In a film feeder, a post that bears on the end of the stack is set by hand along a slot in an aluminium plate. This part runs in the slot and keeps the post on line.

- Plate: 15 mm thick. Slot: 20 mm wide, 82 mm long, corner radius 4.5 mm.
- Travel needed: 52 mm.
- Two blocks wider than the slot, one above the plate and one below, are drawn together through this part. They must still slide.
- Sprung balls in the lower block take up vertical play of up to 0.9 mm.
- Side load: about 2 N, from less than 1 kg of parts when the plate accelerates at 2 m/s².
- Films lie above, so no grease.
- 40 a year.

Acetal slides dry on aluminium, which suits a place where grease could reach the film. The part is a small milled block, 19.8 × 30 × 15.5 mm.

The height does the main work. It is 0.5 mm more than the plate's thickness, so the two outer blocks clamp on the tongue and not on the plate. The sprung balls take up that 0.5 mm.

The width leaves 0.1 mm on each side of the slot. The length is the slot's 82 mm less the 52 mm of travel. Corners of 5 mm radius clear the slot's 4.5 mm corners at both ends.

Two 5.5 mm holes, 16 mm apart along the slot, let M5 screws through, and two screws stop the blocks turning. At 2 kN each they press the 525 mm² face with under 8 MPa.

CAD program (OpenSCAD, mm):

```openscad
// Slide tongue.

$fn = 96;

SHUTTLE_T = 15;
SLIDER_Y = 245;
SLIDER_L = 30;
SLIDER_TONGUE = 20;
SLIDER_SCREWS = [237, 253];
SLIDE_PLAY = 0.1;
KEEPER_GAP = 0.5;
CLEAR_M5 = 5.5;

h = SHUTTLE_T + KEEPER_GAP;
eps = 0.01;

// A rounded rectangle about the origin, extruded from z0 to z1.
module pad(w, h, r, z0, z1) {
    translate([0, 0, z0])
        linear_extrude(z1 - z0)
            offset(r)
                square([w - 2 * r, h - 2 * r], center = true);
}

difference() {
    pad(SLIDER_TONGUE - 2 * SLIDE_PLAY, SLIDER_L, 5, -h, 0);
    for (y = SLIDER_SCREWS)
        translate([0, y - SLIDER_Y, -h - eps])
            cylinder(d = CLEAR_M5, h = h + 2 * eps);
}
```
